A two-wheel carrier rocks ±5° in its frame on two pins in line. Each pin stands in a steel plate of the carrier and turns in a bush of the frame. Distances run outward from the plate's inner face.

- Plate: 26.75 mm thick, bored 35 mm, with a 42 mm counterbore 3 mm deep at the inner face. Nothing may stand past that face.
- Bush: PTFE-lined, 35 mm bore, from 29 to 49 mm.
- Outside the bush a loose ring is kept on by a standard 35 mm circlip, 1.5 mm thick, its inner side at 55.5 mm.
- Load: up to 6.1 kN across the pin, at the bush. Thrust is taken elsewhere.
- Dry running, in dust.
- 600 a year.

6.1 kN on a bush of 35 × 20 mm is 8.8 MPa. The load acts about 14 mm outside the pin's seat, which bends a 35 mm section by only 20 MPa. Wear matters more than strength: the PTFE lining needs a hard, smooth journal. So the pin is turned from C45, induction hardened and ground.

The seat is 35.04 mm, pressed into the 35 mm bore. The journal is 34.96 mm, for 0.04 mm of running play, and a short taper joins the two. The pin goes in from the plate's inner side until its head, 41 × 2.5 mm, bottoms in the counterbore, 0.5 mm under the face. That fixes where the circlip groove lies. The groove is 33 mm across and 1.6 mm wide, with 6 mm of pin beyond it, and the end is chamfered to enter the bush.

The part in CadQuery (millimetres):

```python
"""Pivot pin. Z runs outward from the head's end face, which lies 0.5 mm outward of the plate's inner face.

PIN_END and the sizes named _Y are distances from the carrier's middle.
"""

import cadquery as cq

LEAD_IN = 0.5
TOP_L = 282
PLATE = 22
END_Y = TOP_L / 2 - PLATE  # inner face of the frame's plate, which holds the bush
CARRIER_L = 226
CROSS_Y = CARRIER_L / 2 - PLATE  # inner face of the carrier's plate
PIN_D, PIN_END, PIN_PLAY, PIN_TIGHT = 35, 154, 0.04, 0.04
PIN_HEAD_D = 41
PIN_HEAD = 2.5
PIN_SINK = 3
PIVOT_RING_T = 5
CLIP_GROOVE, CLIP_SLOT, CLIP_T = 33, 1.6, 1.5  # DIN 471 for a 35 shaft
THRUST_T, END_PLAY = 1, 0.25  # at each end
CROSS_T = END_Y - THRUST_T - END_PLAY - CROSS_Y  # thickness of the carrier's plate round the pin; it is PLATE elsewhere
PIN_Y = CROSS_Y + PIN_SINK - PIN_HEAD
CLIP_Y = TOP_L / 2 + PIVOT_RING_T + 2 * END_PLAY  # inner side of the circlip, which takes no thrust

seat, journal = PIN_D + PIN_TIGHT, PIN_D - PIN_PLAY
step, end = CROSS_Y + CROSS_T - LEAD_IN - PIN_Y, PIN_END - PIN_Y

pin = (
    cq.Workplane("XZ")
    .polyline([
        (0, 0),
        (PIN_HEAD_D / 2 - LEAD_IN, 0),
        (PIN_HEAD_D / 2, LEAD_IN),
        (PIN_HEAD_D / 2, PIN_HEAD),
        (seat / 2, PIN_HEAD),
        (seat / 2, step - 1),
        (journal / 2, step),
        (journal / 2, end - 1),
        (journal / 2 - 1, end),
        (0, end),
    ])
    .close()
    .revolve(360, (0, 0), (0, 1))
)
groove = (
    cq.Workplane("XY", origin=(0, 0, CLIP_Y + CLIP_T - CLIP_SLOT - PIN_Y))
    .circle(PIN_HEAD_D / 2)
    .circle(CLIP_GROOVE / 2)
    .extrude(CLIP_SLOT)
)

result = pin.cut(groove)
```
